A servo motor's front bearing sits in a casting, and something has to clamp its outer ring from behind. That is your part.

Take the bearing's rear face as datum. The outer ring is 52 mm across. The inner ring, 33.6 mm across, turns and must stay free. The casting ends 0.3 mm ahead of the datum. Four M4 screws come through it from the front, on a 61 mm circle at 90° steps, and end 7 mm behind the datum; nothing behind can hold a nut. They are tightened to 1.5 Nm, about 1.9 kN each.

The shaft can push back on the bearing with 250 N. Coil supports around leave 75.8 mm diameter, and a collar on the turning shaft begins 9 mm behind the datum. It is dry in there, and warm. 20,000 a year.

With no room for nuts, the plate itself must take the threads. I blank a flat ring from 5 mm S235, then drill and tap it; 5 mm gives M4 seven turns of thread. Zinc plating protects it.

The 45 mm bore leaves a 3.5 mm wide band on the outer ring and stays far from the inner one. The outside is 73 mm, so 4 mm of steel remains beyond each thread, and the ring clears the coil supports by more than 1 mm all round.

The screws' own clamping loads it more than the shaft does. Each pulls 1.9 kN at 4.5 mm from the edge of the bearing. The bearing only pushes and can't hold the plate flat there, so the whole ring must resist being dished. Cut it in half between the screws: on each half, two screws pull 21.6 mm from the cut, and the bearing, if it presses back evenly along its edge, acts 16.6 mm from it. 3.8 kN at the 5 mm between them makes 19 Nm, shared by two sections 14 mm wide and 5 mm thick: about 160 MPa. S235 yields at 235 MPa, so the ring holds. The 250 N push adds little.

The model, in FreeCAD:

```python
"""Bearing retainer."""

import FreeCAD as App
import Part
from FreeCAD import Vector

HUB_CIRCLE = 61
RETAINER_D, RETAINER_BORE, RETAINER_T = 73, 45, 5


def pinwheel(x, y):
    """A place and its three repeats, a quarter turn apart."""
    return [(x, y), (-y, x), (-x, -y), (y, -x)]


HUB_SCREWS = pinwheel(HUB_CIRCLE / 2, 0)

retainer = Part.makeCylinder(RETAINER_D / 2, RETAINER_T)
holes = [Part.makeCylinder(RETAINER_BORE / 2, RETAINER_T)]
for x, y in HUB_SCREWS:
    holes.append(Part.makeCylinder(4 / 2, RETAINER_T, Vector(x, y, 0)))
retainer = retainer.cut(holes)

result = retainer
Part.show(result)
```
